A see-through duct shields the outlets of a furnace from draughts and hands while a fragile film leaves them. This piece closes the duct above, and the same piece closes it below.

The duct's two upright side walls are 5 mm thick and 297 long, with their outer faces 260 apart; the rear wall fits between them. The piece lies on the edges of all three and is joined to them permanently. Its fourth edge is open toward the winder, where users reach in.

Someone may lean on the middle of the open edge with 100 N. Hot tubes pass 68 mm away; assume up to 80 °C at the surface until we have measured it. It is wiped with a wet cloth. Two per machine, 40 a year.

The operator watches the film through this piece and leans on it, so it must be clear and tough. Acrylic is clearer but cracks under a knock and softens near 90 °C. Polycarbonate keeps a margin over 80 °C.

The sheet is 5 mm thick. Leaning with 100 N at the middle of the 250 mm span between the walls gives a moment of 6250 N mm. If a 100 mm wide strip carries it, the stress is 6250 / 417 = 15 MPa. Polycarbonate yields near 60 MPa at room temperature but near 45 MPa at 80 °C, so this is a third of what the warm sheet bears.

The outline of 297 x 260 covers the walls' edges completely, which gives a 5 mm wide face for solvent cement on three sides and no holes that could start a crack. The sheet is sawn, and its edges are polished, since hands and film pass the open one.

CAD program (FreeCAD, mm):

```python
"""Guard top."""

import FreeCAD as App
import Part
from FreeCAD import Vector

GUARD_L = 297
GUARD_W = 260
GUARD_T = 5

result = Part.makeBox(GUARD_L, GUARD_W, GUARD_T, Vector(-GUARD_L / 2, -GUARD_W / 2, 0))
Part.show(result)
```
